A quadcopter's mapping camera sits on a flat deck that tilts between two cheeks. One of these parts on each side joins the deck to the tilt axis. The datum is the axis, where it crosses the plane of the deck's edge.

- Deck: 2 mm thick, its underside 4 mm below the axis. M3 threads lie 5 mm in from the edge, 12.5 mm either side of the axis, reached from below.
- Driven side: a servo horn's face stands 4 mm outside the deck's edge. It has a 5.44 mm boss, 1.5 mm tall, on the axis and M2 threads 6.5 and 12 mm along one arm.
- Idle side: a flanged bush, 5.5 mm outside and 3.25 mm long under its flange, turns on a fixed axle. Its flange bears on the outer face, and the axle's clip sits just inside.
- Load: 15 N down per side in a hard landing; 0.18 N m when the servo stalls.
- One piece for both sides; 300 a year.

Both sides need a 5.5 mm hole on the axis: the horn's boss centres in it on one side, and the bush presses into it on the other. One milled piece therefore serves both, and the horn's screw holes simply stay empty on the idle side. 6061-T6 holds the press fit.

The section is an L. Its upright is 4 mm thick, which fills the space between deck edge and horn and is longer than the bush's 3.25 mm. Its foot, 8 mm wide and 4 mm thick, reaches under the deck, so the deck's weight rests on metal and the screws only clamp.

The M2 holes are countersunk from the inside, so that no head stands out where the deck slides in just below them. At stall they see about 0.18 N m / 12 mm = 15 N. A length of 34 mm leaves 4.5 mm beyond the deck screws. A small lead-in on the outer face guides boss and bush.

The part in build123d (millimetres):

```python
"""Trunnion. The origin is on the tilt axis, at the deck's edge; its ledge carries the deck."""

from build123d import *

UP = (Align.CENTER, Align.CENTER, Align.MIN)
SIDES = (1, -1)
M3_CLEAR = 3.4
M2_SINK = 4.6
LEAD_IN = 0.3
TILT_Z = 113
CAMERA_DECK_X = 50
CAMERA_DECK_Z = 109
TRUNNION_L, TRUNNION_T, TRUNNION_FOOT, TRUNNION_SOLE, TRUNNION_H = 34, 4, 8, 4, 13
TRUNNION_SCREW, HORN_SCREW_YS, HORN_HOLE, TILT_BUSH_D = (45, 12.5), (-6.5, -12), 2.2, 5.5
TRUNNION_LEDGE = CAMERA_DECK_Z - TILT_Z

low = TRUNNION_LEDGE - TRUNNION_SOLE
with BuildPart() as trunnion:
    with BuildSketch(Plane.XZ):
        Polygon((-TRUNNION_FOOT, low), (TRUNNION_T, low), (TRUNNION_T, low + TRUNNION_H), (0, low + TRUNNION_H), (0, TRUNNION_LEDGE), (-TRUNNION_FOOT, TRUNNION_LEDGE), align=None)
    extrude(amount=TRUNNION_L / 2, both=True)
    with Locations(Location((TRUNNION_T, 0, 0), (0, 90, 0))):
        CounterSinkHole(TILT_BUSH_D / 2, TILT_BUSH_D / 2 + LEAD_IN, TRUNNION_T, 90)
    with Locations(*[Location((0, y, 0), (0, -90, 0)) for y in HORN_SCREW_YS]):
        CounterSinkHole(HORN_HOLE / 2, M2_SINK / 2, TRUNNION_T, 90)
    with Locations(*[(TRUNNION_SCREW[0] - CAMERA_DECK_X, s * TRUNNION_SCREW[1], low) for s in SIDES]):
        Cylinder(M3_CLEAR / 2, TRUNNION_SOLE, align=UP, mode=Mode.SUBTRACT)

result = trunnion.part
```
